- Job: one of two cross members from which a 750 kg underwater vehicle and its 50 kg payload hang.
- Datum: the middle of the member, at the height of the side pipes' axes.
- Side pipes: 48.3 mm diameter, level and parallel, axes 426 mm to each side. The member joins both.
- Deck plate below: its upper face is 24.15 mm under the datum and must lie flat against the member.
- Foam above: starts 24.15 mm over the datum.
- Two upright lifting plates, each 12 mm thick, meet one long side. They stand 8 to 20 mm each side of the middle.
- Load: 7.85 kN upward through those plates, snatch included.
- Sea water and welded surroundings.
- 12 a year.

The load comes in at mid-span, so bending decides the section: 3.93 kN × 412 mm = 1.62 kN m. A pipe like the side pipes, with a 3.7 mm wall, would see 300 MPa. A solid bar 45 high and 40 wide has a modulus of 13,500 mm³ and sees 120 MPa.

That is slightly above the 115 MPa or so that 6061-T6 keeps beside a weld, and the lifting plates are welded just there. The deck below will share some load, but I don't count on it. So a bar 40 wide would be too weak by 5 MPa, or 4%, and this one is 50 wide. That gives 16,900 mm³ and 96 MPa. The extra 10 mm goes on the lifting plates' side, which puts the bar's middle 5 mm nearer to them. I ask their designer to cut them 10 mm shorter at this end. A proof load still has to follow, to test the welds.

The bar is sawn to 832 mm and coped at both ends with a 48.5 mm hole saw, so it wraps the pipes for a long weld. It sits 1.65 mm below the pipes' axes. That brings its underside flush with theirs for the deck and leaves 3.3 mm under the foam.

The part in FreeCAD (millimetres):

```python
"""Lift beam. It lies along z, with z = 0 on one side pipe's axis and the brief's datum at z = 426; x points down."""

import FreeCAD as App
import Part
from FreeCAD import Vector

PIPE = 48.3
COPE = 48.5
COPE_SHORT = 10
RAIL_X = 426
BEAM = (45, 50)  # solid, as the whole vehicle hangs from the two beams; 40 wide would be too weak beside the welds


def cope(z, d=COPE, reach=40):
    cylinder = Part.makeCylinder(d / 2, 2 * reach)
    cylinder.Placement = App.Placement(Vector(0, -reach, z), App.Rotation(Vector(1, 0, 0), -90))
    return cylinder


BEAM_COPES = [cope(0), cope(2 * RAIL_X)]

beam = Part.makeBox(
    *BEAM,
    2 * (RAIL_X - COPE_SHORT),
    Vector(PIPE / 2 - BEAM[0], -BEAM[1] / 2, COPE_SHORT),  # flush with the pipes below, where the deck lies
)
beam = beam.cut(BEAM_COPES)

result = beam
Part.show(result)
```
